Please design the rear closure of a robot's torso, a black box 280 mm wide and 445 high. It covers the rear edges of the side walls and ends flush with their outsides.

Datum: middle of the top edge, x to the right as seen from inside, z up.

- Six M3 threads in the frame behind it: x = ±132 at z = −20, −222 and −424.
- M12 cable gland at (0, −335).
- M20 power inlet at (−70, −400).
- Rubber grommet for a 20 mm hole at (72, −76).

Voltage converters inside give off heat and there is no fan, so air has to pass through. No finger may reach the boards. The panel carries only itself and the pull of two cords and a cable harness. It is used indoors and comes off for every repair. We need 5 a year.

The panel is flat and lightly loaded, so I cut it from 3 mm black acrylic by laser. All openings come in the same cut, and five a year need no tooling.

The outline is 280 × 445. Six 3.4 mm holes clear the M3 screws and leave 6.3 mm of acrylic to the side edges. Gland and inlet get 12.3 and 20.2 mm holes, the grommet its 20 mm.

Without a fan, warm air must rise through the box. I put one row of slots low, centred at z = −385, and one high, at z = −55. Each row has nine slots of 50 × 5 mm, about 2,200 mm² of opening. A width of 5 mm keeps fingers out. The 12 mm pitch leaves bars of 7 mm between the slots. Each row is 101 mm wide, so it stays 9 mm clear of the inlet's hole and 11 mm clear of the grommet's.

The part in CadQuery (millimetres):

```python
"""Back panel, drawn flat: y here is the brief's z, and z runs from the outer face inward."""

import cadquery as cq

CLEAR = {2: 2.3, 2.2: 2.6, 3: 3.4, 4: 4.5, 5: 5.5, 6: 6.6, 10: 11}  # clearance holes
TORSO_W, TORSO_H, PANEL_T = 280, 445, 3
INNER_W = TORSO_W - 2 * PANEL_T
BLOCK = 10
BLOCK_X = INNER_W / 2 - BLOCK / 2
BLOCK_ROWS = (-20, -222, -424)
GROMMET_HOLE = 20
BACK_GROMMET = (72, -76)
GLAND_AT, GLAND_HOLE, INLET_AT, INLET_HOLE = (0, -335), 12.3, (-70, -400), 20.2  # on the back
VENT_L, VENT_W, VENT_PITCH, VENTS, VENT_ROWS = 50, 5, 12, 9, (-55, -385)

back = (
    cq.Workplane("XY")
    .moveTo(0, -TORSO_H / 2)
    .rect(TORSO_W, TORSO_H)
    .pushPoints([(side * BLOCK_X, z) for side in (1, -1) for z in BLOCK_ROWS])
    .circle(CLEAR[3] / 2)
)
for at, d in ((GLAND_AT, GLAND_HOLE), (INLET_AT, INLET_HOLE), (BACK_GROMMET, GROMMET_HOLE)):
    back = back.pushPoints([at]).circle(d / 2)
back = back.pushPoints(
    [((i - (VENTS - 1) / 2) * VENT_PITCH, z) for z in VENT_ROWS for i in range(VENTS)]
).slot2D(VENT_L, VENT_W, 90)

result = back.extrude(PANEL_T)
```
